- Holds a soft lithium pouch cell in the cradle of a small quadcopter, by friction alone.
- The cell is 25 mm wide, 32 long and 8 thick, and weighs 13 g. It slides in from the rear along a flat floor, which is the datum.
- The part sits above the cell in a recess that opens downward, 21.4 x 6.4 mm seen from below, with a rim about 2 mm deep. The recess is moulded in polypropylene.
- The recess has a flat seat. Its front edge is 12.0 mm above the floor, and it rises toward the rear at 24 degrees.
- Holding force wanted: about 4 N, 30 times the cell's weight. A thumb must still be able to push the cell in.
- Old cells swell to 8.7 mm. Nothing may scratch the pouch. 50,000 a year.

A pouch cell wants a soft grip, so I use a plain block of self-adhesive foam, die cut from sheet. It measures 22 x 7 x 6 mm, with 1 mm corners. The length is 0.3 mm over at each end of the recess, so the rim grips the block as well as the adhesive. Common adhesives hold poorly on polypropylene, so the foam must come with one made for it.

The thickness follows from the seat. At its front edge the foam hangs down 6 x cos 24° = 5.5 mm and ends 6.5 mm above the floor. An 8 mm cell squeezes it there by 1.5 mm, a quarter of its thickness. I expect about 4 N of friction from that, to be tested.

The sloping seat does the rest. At the rear the underside is 9.4 mm up, above even a swollen cell, so the cell meets a ramp and not an edge. The block itself can stay flat and cheap.

The model, in CadQuery:

```python
"""Pad, drawn lying flat. The origin is the middle of the face toward the cell, not the cradle's floor.
+y points up the slope to the rear, and the face at z = 6 carries the adhesive."""

import cadquery as cq

PAD_L = 22
PAD_W = 7
PAD_T = 6
PAD_CORNER = 1.0
length = PAD_L
width = PAD_W
thickness = PAD_T

pad = (
    cq.Workplane("XY")
    .rect(length, width)
    .extrude(thickness)
    .edges("|Z")
    .fillet(PAD_CORNER)
)

result = pad
```
